- Carries a 95 g camera on the tilt motor of a stabilised mount. Datum: the point where the tilt axis (x) crosses the lenses' line; z up.
- Motor: its turning face lies at x = 16.9 and looks toward the camera. It has an 8.8 mm pilot, 1.9 mm long, and three M2.5 threads on a 19 mm circle, one straight up.
- Camera: body from x = −22 to 12 and z = −20 to 20. Two M2.5 threads, 4.5 mm deep, in its underside at x = −5, y = ±10.
- Motion: 30° up to 90° down. A fixed bracket stands 32 mm behind the axis, so stay within 30 mm of the axis.
- Load: 5 g when a parachute opens.
- Closed, damp, salty air.
- 40 a year.

Motor face and camera base stand at right angles, so one strip with one bend joins them. I laser-cut it from 1.9 mm 5052-H32, which bends to a 2 mm inside radius without cracking, and anodise it.

Both legs are 28 mm wide with round ends, and run 20 mm from the inside corner to the middle of their holes. That puts the upright on the tilt axis and the base's holes at x = −5. The upright stands 3 mm clear of the camera.

At 5 g the camera weighs 4.7 N. On a 22 mm lever that is 0.10 N m, and across the pilot hole, where 19 mm of width is left, about 9 MPa. The sheet is thicker than strength asks; stiffness keeps the picture steady.

A 9 mm hole centres on the motor's pilot, and the 2.9 mm screw holes leave the centring to it. The farthest corner swings about 26 mm from the axis.

The model, in build123d:

```python
"""Camera cradle. The origin is the legs' inside corner, at (15, 0, -20) from the brief's datum; here x points up, z along the brief's -x, and y is the same."""

import math
from build123d import *

THICK_SHEET = 1.9
M25_CLEAR = 2.9
CAMERA, CAMERA_SHIFT = (34, 36, 40), -5  # its body lies off the lenses' line, away from the tilt motor
GIMBAL_PCD = 19
GIMBAL_BORE = 9
ARM_WIDTH, BEND_R = 28, 2
CRADLE_X = 15
CAMERA_SCREWS = 20


def polar(radius, angle):
    return radius * math.cos(math.radians(angle)), radius * math.sin(math.radians(angle))


GIMBAL_SCREWS = [polar(GIMBAL_PCD / 2, angle) for angle in (0, 120, 240)]
CRADLE = (CAMERA[2] / 2, CRADLE_X - CAMERA_SHIFT)
CAMERA_HOLES = [(0, side * CAMERA_SCREWS / 2) for side in (1, -1)]
legs = CRADLE
second_holes = CAMERA_HOLES

with BuildPart() as arm:
    for plane, length, holes, way in ((Plane.XY, legs[0], GIMBAL_SCREWS, -1), (Plane((0, 0, 0), (0, 0, 1), (-1, 0, 0)), legs[1], second_holes, 1)):
        with BuildSketch(plane):
            with Locations((BEND_R, 0)):
                Rectangle(length - BEND_R, ARM_WIDTH, align=(Align.MIN, Align.CENTER))
            with Locations((length, 0)):
                Circle(ARM_WIDTH / 2)
                Circle(GIMBAL_BORE / 2, mode=Mode.SUBTRACT)
                with Locations(holes):
                    Circle(M25_CLEAR / 2, mode=Mode.SUBTRACT)
        extrude(amount=way * THICK_SHEET)
    with BuildSketch(Plane.XZ):
        with Locations((BEND_R, BEND_R)):
            Circle(BEND_R + THICK_SHEET)
            Circle(BEND_R, mode=Mode.SUBTRACT)
            Rectangle(10, 10, align=(Align.MAX, Align.MAX), mode=Mode.INTERSECT)
    extrude(amount=ARM_WIDTH / 2, both=True)

result = arm.part
```
